- Bearing on which the upper part of a small camera turns, through 350 degrees at 20 degrees a second.
- Datum: top of the base's ABS deck, on the turning axis.
- Seat in the deck: 22.4 mm across near the top, narrowing to 22.2 at its open end, 7.1 mm down. A hole 2.4 mm across, 14.6 mm from the axis, can stop rotation.
- Upper part, also ABS: a flat plate that must run 1.0 mm above the deck. Its journal is 19.7 mm across at the plate and tapers to 19.5 at its end, 7.4 mm below the deck.
- An acetal gear fixed under the journal keeps the parts together, with 0.3 mm of end play.
- Above and below are meant as the camera stands on a bench. In use it hangs upside down from a ceiling, and the gear then carries the upper part on the rim of the seat's open end, 22.2 to 24.8 mm across.
- Weight of 1.3 N, plus sideways pushes by hand. The drive has 0.029 N m to spare for everything.
- Dusty garage, no regreasing.

ABS running on ABS would wear and squeak, so a ring of acetal goes between. Injection moulding makes flange and bush in one.

- The flange is 33 mm across and 1.0 thick, which holds the plate at its height when the camera stands. Its width steadies the plate against tipping. Friction is then about 1.3 x 0.25 x 0.0135 = 0.0044 N m, 15 % of what the drive gives. When the camera hangs, the plate sinks 0.3 mm away from the flange and the weight rubs at the gear instead: about 1.3 x 0.25 x 0.0118 = 0.0038 N m, 13 %.
- The bush reaches 6.7 mm down and stops 0.7 short of the gear. Its bore is 20 mm at the top and tapers with the journal, so the play stays near 0.3 mm all the way.
- Outside it is 22.1 mm, clear of the seat. Six narrow ribs near the top reach 22.4 and centre it; they are easier to correct in the tool than a full cylinder.
- A 2.1 mm peg, 1.4 long, drops into the deck's hole, so the ring cannot turn with the journal.

The part in CadQuery (millimetres):

```python
"""Thrust ring. Flanged bush in the deck: the hub plate runs on its flange and in its bore."""

import math
import cadquery as cq

DRAFT = 0.7
DECK_Z = 37.4
SLEEVE_R, SLEEVE_Z, SLEEVE_GRIP = 11.2, 30.3, 2.9  # seat of the thrust ring, straight where it grips
JOURNAL_D = 20
THRUST_R, THRUST_T, THRUST_KEY_R = 16.5, 1, 14.6


def lean(length, angle=DRAFT):
    return length * math.tan(math.radians(angle))


depth = DECK_Z - SLEEVE_Z - 0.4
bore_r, outer_r, slim = JOURNAL_D / 2, SLEEVE_R - 0.16, lean(depth)

ring = (
    cq.Workplane("XZ")
    .polyline([(bore_r - slim, -depth), (outer_r - slim - 0.3, -depth), (outer_r - slim, 0.3 - depth), (outer_r, 0), (THRUST_R, 0),
               (THRUST_R, THRUST_T), (bore_r + 0.4, THRUST_T), (bore_r, THRUST_T - 0.4)])
    .close()
    .revolve(360, (0, 0, 0), (0, 1, 0))
    .edges("%CIRCLE")
    .filter(lambda edge: math.dist((edge.radius(), edge.Center().z), (outer_r, 0)) < 0.01)
    .fillet(0.3)
)

# six ribs centre it in its seat
ribs = cq.Workplane("XY").polarArray(SLEEVE_R - 0.4, 0, 360, 6).circle(0.8 / 2).extrude(0.2 - SLEEVE_GRIP)
key = cq.Workplane("XY").center(0, THRUST_KEY_R).circle(2.1 / 2).extrude(-1.4)

result = ring.union(ribs).union(key)
```
